A control cabinet, 332 mm deep and 600 mm high, has roof, back and floor folded from one 1.52 mm steel sheet. This part closes its left end and carries most of what connects to the outside.

Places are given as depth from the back wall / height from the floor, in mm:
- Fan, 105 mm square hole pattern: 250 / 83; air outlet, same pattern: 95 / 498. Both have outside filters.
- Main switch, 42 mm barrel in a 44 mm hole, 48 mm square: 245 / 498
- Mains inlet, 48 mm barrel in a 50 mm hole, 56 mm square: 205 / 378
- Cable entry, opening 36 × 112, screws 32 × 130: 295 / 248. Plugs pass through it.
- Air unit, two screws 80 apart: 75 / 198; valve, 56 apart: 115 / 298

All screws are M4. The lid's seal needs a flat frame 50 mm wide along the open edge, between roof and floor lips 32 mm deep. A press-in M5 nut sits at its mid-height, 39 mm from the outside. 40 a year.

With nearly seventy openings in one wall, laser cutting is the natural choice: every hole comes out in the same pass as the outline. The sheet is DC01, 1.52 mm like the shell, so the two weld together evenly and are coated as one.

The wall fits inside the shell, 1.52 mm in from its outer faces. Along the open edge it folds into a lip 50 mm wide. The lip is 536 mm long, so it ends where the roof and floor lips begin, and the three lie in one plane for the seal. Behind the roof and floor lips the wall runs on past the start of the bend until it meets them. If it ended at the bend, a slit 1.6 mm wide and about 30 mm long would stay open at top and bottom, which the lid's seal does not cover and which is wider than the sheet is thick, too wide for a sound weld. A notch 1.5 mm wide at each end of the lip lets it fold without tearing, and the weld to the shell closes it. A 6.4 mm hole takes the press-in nut.

Fan and outlet do not get round holes. Each has twenty slots, 42 × 5 mm, with 4 mm webs between the rows. They open about 4,100 mm² at each place, keep fingers from the fan and leave the wall stiff behind the filters. The cable opening has 3 mm corners.

The model, in build123d:

```python
"""Cabinet left side, lying on its outer face: x is the depth from the back, y the height from the floor.

Its lip completes the frame that the lid seals on. With `left` False the code makes the right side, which lies head down.
"""

from collections import namedtuple
from build123d import *

X, Y, Z = Vector(1, 0, 0), Vector(0, 1, 0), Vector(0, 0, 1)
BOTH = (1, -1)
CORNERS = [(-1, -1), (1, -1), (1, 1), (-1, 1)]  # signs of a rectangle's corners, anticlockwise
STANDING = (Align.CENTER, Align.CENTER, Align.MIN)
CORE = {3: 2.5, 4: 3.3, 5: 4.2, 6: 5, 8: 6.8, 10: 8.5, 14: 13, 20: 17.5}
CLEAR = {3: 3.4, 4: 4.5, 5: 5.5, 6: 6.6, 8: 9}
COUNTERBORE = {4: 7.5, 5: 9, 6: 11, 8: 14}
UNDER = 88
TUBE_H = 101.6
SILL_Z = UNDER + TUBE_H
AIR_ENTRY = 500
SHEET, BEND_R = 1.52, 1.6
CABINET_Y = 285
CABINET_W = 1000
CABINET_H = 600
CABINET_D = 332
RUNNER_T = 12.7
CABINET_Z = SILL_Z + RUNNER_T
LIP = 32
SIDE_LIP = 50
LID_HOLES_AT = (461, 279)
STAY_Z = 263
STAY_SCREW = (596, 553)
FAN_AT, FAN_HOLES, SWITCH_AT, SWITCH_HOLES, INLET_AT, INLET_HOLES = (535, 285), 105, (530, 700), 48, (490, 580), 56  # left side
SPLIT_AT = (580, 450)
SPLIT_CUT = (36, 112)
SPLIT_HOLES = (32, 130)
AIR_AT = (360, 400)
AIR_SPAN = 80
VALVE_AT = (400, AIR_ENTRY)
VALVE_SPAN = 56
VENT_AT = (380, 700)
Bore = namedtuple("Bore", "at along d depth through thread head sink fit", defaults=(True, 0, None, 0, False))


def plain(at, along, d, depth, through=True):
    return Bore(Vector(at), along, d, depth, through)


def clear(at, along, m, depth, sunk=0):
    return Bore(Vector(at), along, CLEAR[m], depth, head=(COUNTERBORE[m], sunk) if sunk else None)


def at(origin, z=Z, x=None):
    if x is None:
        x = Y if abs(z.X) > 0.9 else X
    return Location(Plane(origin, x_dir=x, z_dir=z))


def grid(w, h, centre=(0, 0)):
    return [(centre[0] + a * w / 2, centre[1] + b * h / 2) for a, b in CORNERS]


def block(x0, x1, y0, y1, z0, z1, mode=Mode.ADD):
    with Locations(((x0 + x1) / 2, (y0 + y1) / 2, (z0 + z1) / 2)):
        Box(abs(x1 - x0), abs(y1 - y0), abs(z1 - z0), mode=mode)


def rod(d, length, start=(0, 0, 0), along=Z, mode=Mode.ADD):
    with Locations(at(start, along)):
        Cylinder(d / 2, length, align=STANDING, mode=mode)


def drill(holes):
    for hole in holes:
        rod(hole.d, hole.thread or hole.depth, hole.at, hole.along, Mode.SUBTRACT)
        if hole.thread and not hole.through:
            rod(CORE[hole.d], hole.depth, hole.at, hole.along, Mode.SUBTRACT)
        if hole.head:
            rod(*hole.head, hole.at, hole.along, Mode.SUBTRACT)
        if hole.sink:
            with Locations(at(hole.at, hole.along)):
                Cone(hole.sink / 2, hole.d / 2 - 0.2, (hole.sink - hole.d) / 2 + 0.2, align=STANDING, mode=Mode.SUBTRACT)


def slab(plane, corners, thickness, radius=0, mode=Mode.ADD):
    with BuildSketch(plane) as outline:
        with BuildLine():
            Polyline(*corners, close=True)
        make_face()
        if radius:
            fillet(outline.vertices(), radius)
    extrude(outline.sketch, amount=thickness, dir=plane.z_dir, mode=mode)


def folded(plane, outside, length, t=SHEET, r=BEND_R):
    """Sheet folded at right angles. `outside` runs anticlockwise along its outer face."""
    points = [Vector(p) for p in outside]
    inward = [Z.cross((b - a).normalized()) * t for a, b in zip(points, points[1:])]
    inside = [p + a + b for p, a, b in zip(points, [Vector(), *inward], [*inward, Vector()])]
    with BuildSketch(plane) as section:
        with BuildLine():
            FilletPolyline(*points, radius=r + t)
            FilletPolyline(*inside, radius=r)
            Line(points[0], inside[0])
            Line(points[-1], inside[-1])
        make_face()
    extrude(section.sketch, amount=length, dir=plane.z_dir)


CLINCH_D = 6.4


def pair(span, centre=(0, 0)):
    return [(centre[0] + s * span / 2, centre[1]) for s in BOTH]


left = True

def on(y, z):
    return y - CABINET_Y, z - CABINET_Z if left else CABINET_Z + CABINET_H - z, 0

d, h = CABINET_D, CABINET_H
with BuildPart() as side:
    block(SHEET, d - SHEET, SHEET, h - SHEET, 0, SHEET)  # meets the roof's and floor's lips
    fillet(side.edges().filter_by(Axis.Z), 2)  # clears the shell's bends
    block(d - BEND_R - SHEET, d, LIP - SHEET, h - LIP + SHEET, 0, SHEET, Mode.SUBTRACT)  # room for the bend, and a notch at each end of it
    folded(Plane.XZ.offset(LIP - h), [(d - 20, 0), (d, 0), (d, SIDE_LIP)], h - 2 * LIP)
    drill([plain((d, h / 2, CABINET_W / 2 - LID_HOLES_AT[0]), -X, CLINCH_D, SHEET)])
    if left:
        with BuildSketch():  # behind the filters: air in at the fan, air out above
            with Locations(on(*FAN_AT), on(*VENT_AT)):
                with GridLocations(46, 9, 2, 10):
                    SlotOverall(42, 5)
        extrude(amount=SHEET, mode=Mode.SUBTRACT)
        slab(Plane.XY, grid(*SPLIT_CUT, on(*SPLIT_AT)), SHEET, 3, Mode.SUBTRACT)
        screws = [*grid(FAN_HOLES, FAN_HOLES, FAN_AT), *grid(FAN_HOLES, FAN_HOLES, VENT_AT), *grid(SWITCH_HOLES, SWITCH_HOLES, SWITCH_AT),
                  *grid(INLET_HOLES, INLET_HOLES, INLET_AT), *grid(*SPLIT_HOLES, SPLIT_AT), *pair(AIR_SPAN, AIR_AT), *pair(VALVE_SPAN, VALVE_AT)]
        drill([clear(on(*p), Z, 4, SHEET) for p in screws] + [plain(on(*p), Z, size, SHEET) for p, size in ((SWITCH_AT, 44), (INLET_AT, 50))])
    else:
        drill([clear(on(STAY_SCREW[1], STAY_Z), Z, 6, SHEET)])

result = side.part
```
